The outer jaw of a timber grapple needs a plate across its tips, to slide under logs and tie the two jaw plates together. It also gets pushed into soil and stones.

The jaw plates' inner faces are 188 mm apart. Measured back from the leading edge, the jaw plates begin at 31 mm, and they offer room for a joint as far as 100 mm. There the arms are only 16 to 27 mm deep, so your plate must lie flat between them.

If this jaw meets a log alone, the leading edge presses with 6.3 kN, of which 3.9 kN acts square to the plate. Assume it all lands at mid-span. Build rate: 200 a year.

A load at mid-span bends the plate between the two jaw plates: 3.9 kN × 188 mm ÷ 4 = 183 N·m. At 6 mm thick and 66 mm deep that gives 183 N·m ÷ 396 mm³ = 463 MPa. Structural steel would stay bent. Wear steel of 450 HB yields at about 1,200 MPa and also stands up to stones, so the plate is laser cut from that.

The rear edge sweeps back from 66 mm in the middle to 94 mm at the sides. This gives about 63 mm of weld along each jaw plate without carrying the full depth across the span. A 60 mm radius eases the change of direction.

The leading corners have 30 mm radii. They slip past neighbouring logs, and they end just where the jaw plates begin, so no weld length is lost.

CAD program (CadQuery, mm):

```python
"""Wide jaw tip."""

import cadquery as cq

PLATE = 6
WIDE_W = 200
WIDE_IN = WIDE_W - 2 * PLATE
TIP_CORNER, TIP_SWEEP = 30, 60  # radii at the leading edge and in the throat
TIP_MIDDLE, TIP_DEEP = 66, 94  # from the leading edge to the throat, and along the jaw plates
TIP_HORN = 38  # width over which the throat sweeps back

span = WIDE_IN

half = [(0, span / 2), (TIP_DEEP, span / 2), (TIP_DEEP, span / 2 - PLATE / 2), (TIP_MIDDLE, span / 2 - TIP_HORN)]
plate = (
    cq.Workplane("XY")
    .polyline(half + [(x, -y) for x, y in half[::-1]])
    .close()
    .extrude(PLATE)
)
throat = cq.selectors.BoxSelector((TIP_MIDDLE - 1, -span / 2, 1), (TIP_MIDDLE + 1, span / 2, PLATE - 1))
plate = plate.edges(throat).fillet(TIP_SWEEP)
plate = plate.edges("|Z and <X").fillet(TIP_CORNER)

result = plate
```
